- Arm that reaches forward from the crossbar on top of a driverless truck, 1.8 m up. It carries a lamp and a camera, and houses their leads.
- Datum: the crossbar's front face, y forward, z up from its underside. The crossbar is aluminium and 75 high.
- Lamp bracket below: M5 at x ±40, y = 258; 28 mm deep. Its lead passes at y = 203.
- Camera bracket below: M5 at x ±16, y = 130. Its lead passes at y = 85.
- Lid on top, at z = 75: M5 at x ±79, y = 40 and 255. With it off, a hand must reach the leads.
- A closing plate with a buzzer covers the front end.
- Load: lamp and camera 0.7 kg; someone may pull down with 500 N at the end.
- Mass up here makes the truck less steady.
- 200 a year.

Leads inside, brackets below and a lid on top suggest a channel open upward. I bend it from 3 mm 5052, which folds and welds well and weighs about 0.8 kg; steel would be 2.4 kg.

The channel is 190 wide and 75 high, flush with the crossbar. Its edges turn inward by 24 mm. These lips take the lid's screws and leave 142 mm between them for a hand. Square cut edges could cut it, so the lips have theirs broken by 0.3 mm, above and below. They also stiffen the open side: 500 N at 280 mm is 140 N m, about 8 MPa in the channel at the root.

It is 280 mm long, which puts 8 mm of floor beyond the lamp's bracket.

The sheet is too thin for M5 threads, and nuts inside would be awkward to hold. So the brackets' and lid's holes are 6.4 mm, for self-clinching nuts. The leads get 14 mm holes for grommets.

The model, in build123d:

```python
"""Nose. The crossbar's front face is at y = 130 here, and forward is -y."""

import math
from build123d import *

SUB = Mode.SUBTRACT
SIDES = (-1, 1)
WAYS = {"+X": (1, 0, 0), "-X": (-1, 0, 0), "+Y": (0, 1, 0), "-Y": (0, -1, 0), "+Z": (0, 0, 1), "-Z": (0, 0, -1)}
CLINCH = {4: 5.4, 5: 6.4}  # holes for self-clinching nuts
EDGE_BREAK = 0.3  # on the lips' cut edges, where a hand passes


def grid(xs, ys):
    return [(x, y) for x in xs for y in ys]


def both(x):
    return -x, x


HEAD_H = 75
HEAD_Y = 225
HEAD_W = 190
HEAD_T = 3
HEAD_LIP = 24
HEAD_FRONT = HEAD_Y - HEAD_W / 2
NOSE_Y = -150
LIP_LINE = HEAD_W / 2 - 16
LID_SCREWS = grid((*both(140), *both(400)), (HEAD_Y - LIP_LINE, HEAD_Y + LIP_LINE)) + grid(both(LIP_LINE), (-125, 90))
LINE_LAMPS = (405, 215)
NOSE_LAMP_Y = -128
CAMERAS = (235, 175)
NOSE_CAMERA_Y = 0
LAMP_PITCH = 80
CAMERA_PITCH = 32


def outline(*corners):
    """A face through corners (x, y), or (x, y, radius) where they are rounded."""
    points, runs = [Vector(*c[:2]) for c in corners], []
    for k, (p, c) in enumerate(zip(points, corners)):
        if len(c) < 3 or not c[2]:
            runs.append((p, None, p))
            continue
        u, v = (points[k - 1] - p).normalized(), (points[(k + 1) % len(points)] - p).normalized()
        half = math.acos(u.dot(v)) / 2
        runs.append((p + u * (c[2] / math.tan(half)), p + (u + v).normalized() * (c[2] / math.sin(half) - c[2]), p + v * (c[2] / math.tan(half))))
    edges = []
    for (a, mid, b), after in zip(runs, runs[1:] + runs[:1]):
        if mid is not None:
            edges.append(Edge.make_three_point_arc(a, mid, b))
        if (after[0] - b).length > 1e-6:
            edges.append(Edge.make_line(b, after[0]))
    face = Face(Wire(edges))
    return face if face.normal_at().Z > 0 else -face


def bent(t, r, *line):
    """Section of a sheet bent at inside radius r: line is one face, and the metal lies to its left."""
    points = [Vector(*p) for p in line]
    ways = [(b - a).normalized() for a, b in zip(points, points[1:])]
    near, far = [], []
    for p, u, v in zip(points, ways[:1] + ways, ways + ways[-1:]):
        turn, left = u.cross(v).Z, Vector(0, 0, 1).cross(u + v) / (1 + u.dot(v))
        radii = (0, 0) if abs(turn) < 1e-9 else (r + t, r) if turn > 0 else (r, r + t)
        near.append((p.X, p.Y, radii[0]))
        far.append((p.X + left.X * t, p.Y + left.Y * t, radii[1]))
    return outline(*near, *reversed(far))


def along(way, *point, x=None):
    """The place at that point whose z runs that way."""
    z = Vector(WAYS[way]) if isinstance(way, str) else Vector(way).normalized()
    across = Vector(WAYS[x]) if x else Vector(0, 1, 0) if abs(z.X) > 0.7 else Vector(1, 0, 0)
    return Location(Plane(point or (0, 0, 0), across - z * across.dot(z), z))


def pegs(d, length, way, *at, mode=Mode.ADD):
    """Round bosses on the open part, from each point that way."""
    with Locations(*[along(way, *p) for p in at]):
        Cylinder(d / 2, length, align=(Align.CENTER, Align.CENTER, Align.MIN), mode=mode)


def drill(d, depth, way, *at):
    pegs(d, depth, way, *at, mode=SUB)


def head_section():
    """A lipped channel, about the middle of its underside."""
    half = HEAD_W / 2
    return bent(HEAD_T, 3, (HEAD_LIP - half, HEAD_H), (-half, HEAD_H), (-half, 0), (half, 0), (half, HEAD_H), (half - HEAD_LIP, HEAD_H))


LAMP_SCREWS = [(s * LINE_LAMPS[0], LINE_LAMPS[1] + y) for s in SIDES for y in both(LAMP_PITCH / 2)] + grid(both(LAMP_PITCH / 2), (NOSE_LAMP_Y,))
CAMERA_SCREWS = [(s * CAMERAS[0] + x, CAMERAS[1]) for s in SIDES for x in both(CAMERA_PITCH / 2)] + grid(both(CAMERA_PITCH / 2), (NOSE_CAMERA_Y,))
LAMP_WAYS = [(s * (LINE_LAMPS[0] - 45), LINE_LAMPS[1]) for s in SIDES] + [(0, NOSE_LAMP_Y + 55)]
CAMERA_WAYS = grid(both(CAMERAS[0]), (CAMERAS[1] + 45,)) + [(0, NOSE_CAMERA_Y + 45)]

with BuildPart() as nose:
    extrude(Plane.XZ.offset(-HEAD_FRONT) * head_section(), HEAD_FRONT - NOSE_Y)
    chamfer([e for e in nose.edges().filter_by(Axis.Y) if abs(e.center().X) < LIP_LINE], EDGE_BREAK)  # only the lips' cut edges lie inside the lid's screws
    drill(CLINCH[5], HEAD_T, "+Z", *[(x, y, 0) for x, y in LAMP_SCREWS + CAMERA_SCREWS if y < HEAD_FRONT])
    drill(14, HEAD_T, "+Z", *[(x, y, 0) for x, y in LAMP_WAYS + CAMERA_WAYS if y < HEAD_FRONT])
    drill(CLINCH[5], HEAD_T, "-Z", *[(x, y, HEAD_H) for x, y in LID_SCREWS if y < HEAD_FRONT])

result = nose.part
```
